The electronics box on a lifting tool needs a front that opens for service and shows the load's weight. Positions are from the box's middle, seen from the front.

- Box: 290 × 290 mm outside, 135 mm deep, 1.5 mm walls, open front
- Foam seal: 8 mm wide, 4.5 mm thick when free, 3 mm between the box's rim and this part when shut
- Two hinges on the right flank, 80 mm above and below the middle, each with two 3.5 × 6.5 mm tapping screws 30 mm apart
- One draw latch on the left flank at mid-height, with two such screws 14 mm apart
- Hinge and latch leaves are 2 mm thick and step out 5 mm from the box's flank; the hinge pins lie 5 mm out from the flank and 20 mm behind the box's rim
- Weight display for a 92 × 45 mm cut-out, centred 62 mm left and 18 mm below the middle, clipped from behind
- Coolant mist and splashes; knocks from hands
- 60 a year

Splashes run down the front, so the door is a shallow tray that overlaps the box instead of a flat lid. It is laser-cut from 1.5 mm DC01, folded on four sides and powder-coated. At 60 a year this needs no tool of its own.

The tray is 300 × 300 mm outside. Its flanks stand 3.5 mm clear of the box, which leaves the lip room to swing, and their outer faces lie 5 mm out, where the hinge and latch leaves step. The lip is 20 mm deep. With 3 mm of seal it covers the rim by 15.5 mm and also stiffens the front.

The fittings sit on the flanks, 7 mm in from the lip's edge, in 2.7 mm pilot holes for the tapping screws. No screw therefore passes through the front. The only opening there is the 92 × 45 mm cut-out, which the display fills.

The screws' tips reach 3 mm into the 3.5 mm gap, though. As the door swings, the latch's two would pass the box's rim with less than 0.1 mm to spare, and scrape it. These two are therefore filed from 6.5 to 5.5 mm long before they are driven, and pass the rim with 1 mm to spare. What is left of their points still starts in the pilot holes. The model below has only these holes, not the screws.

The part in FreeCAD (millimetres):

```python
"""Tool door. The origin is the middle of its front face; seen from the front, x is right and y is down, and z runs back toward the box."""

import FreeCAD as App
import Part
from FreeCAD import Vector
import math

SHEET_T, SHEET_BEND, CORNER_GAP = 1.5, 1.5, 0.2
DOOR_LIP = 20
DOOR_GAP = 3.5
DOOR_PROUD = DOOR_GAP + SHEET_T
HINGE_SCREWS = 30
LATCH_SCREWS = 14  # the door's two are filed to 5.5 long, to pass the box's rim
LEAF_X = (-15, 7)
TAPPING_PILOT = 2.7
TOOL_BOX = (290, 290, 135)
TOOL_HINGES = 80
TOOL_LATCHES = [0]
DISPLAY_AT, DISPLAY_CUT = (-62, -18), (92, 45)  # DIN 43700 96 x 48
X = Vector(1, 0, 0)
Z = Vector(0, 0, 1)
SIDES = (1, -1)


def channel(width, depth, t, bend, length):
    """A sheet with both edges folded up, which runs along y."""
    y = -length / 2
    outer, inner = width / 2, width / 2 - t
    r = bend + t
    flat = outer - r

    def line(x1, z1, x2, z2):
        return Part.LineSegment(Vector(x1, y, z1), Vector(x2, y, z2)).toShape()

    def fold(side, radius):
        middle = radius * math.sqrt(0.5)
        return Part.Arc(
            Vector(side * (flat + radius), y, r),
            Vector(side * (flat + middle), y, r - middle),
            Vector(side * flat, y, r - radius),
        ).toShape()

    section = Part.Wire([
        line(-outer, depth, -outer, r),
        fold(-1, r),
        line(-flat, 0, flat, 0),
        fold(1, r),
        line(outer, r, outer, depth),
        line(outer, depth, inner, depth),
        line(inner, depth, inner, r),
        fold(1, bend),
        line(flat, t, -flat, t),
        fold(-1, bend),
        line(-inner, r, -inner, depth),
        line(-inner, depth, -outer, depth),
    ])
    return Part.Face(section).extrude(Vector(0, length, 0))


def block(width, height, depth, x, y, z):
    """A box centred on x and y, which stands on z."""
    return Part.makeBox(width, height, depth, Vector(x - width / 2, y - height / 2, z))


def tray(width, height, depth):
    """A back with four walls folded up, which meet at their inner corners."""
    edge, corner = SHEET_T + SHEET_BEND, SHEET_T + CORNER_GAP
    pan = channel(width, depth, SHEET_T, SHEET_BEND, height - 2 * edge)
    across = channel(height, depth, SHEET_T, SHEET_BEND, width - 2 * edge).rotated(Vector(0, 0, 0), Z, 90)
    walls = []
    for s in SIDES:
        walls.append(block(SHEET_T, height - 2 * corner, depth - edge, s * (width - SHEET_T) / 2, 0, edge))
        walls.append(block(width - 2 * corner, SHEET_T, depth - edge, 0, s * (height - SHEET_T) / 2, edge))
    return pan.multiFuse([across] + walls).removeSplitter()


def fitting_screws(box, hinges, latches):
    """The screws of two hinges and the latches on the door, each as its side and its place."""
    fittings = [(1, s * hinges, HINGE_SCREWS) for s in SIDES] + [(-1, -y, LATCH_SCREWS) for y in latches]
    return [
        (side, Vector(side * (box[0] / 2 + DOOR_PROUD), y + s * span / 2, DOOR_LIP - LEAF_X[1]))
        for side, y, span in fittings
        for s in SIDES
    ]


def door(box, hinges, latches):
    leaf = tray(box[0] + 2 * DOOR_PROUD, box[1] + 2 * DOOR_PROUD, DOOR_LIP)
    for side, place in fitting_screws(box, hinges, latches):
        leaf = leaf.cut(Part.makeCylinder(TAPPING_PILOT / 2, SHEET_T, place, X * -side))
    return leaf


leaf = door(TOOL_BOX, TOOL_HINGES, TOOL_LATCHES)
leaf = leaf.cut(block(*DISPLAY_CUT, SHEET_T, DISPLAY_AT[0], -DISPLAY_AT[1], 0))

result = leaf
Part.show(result)
```
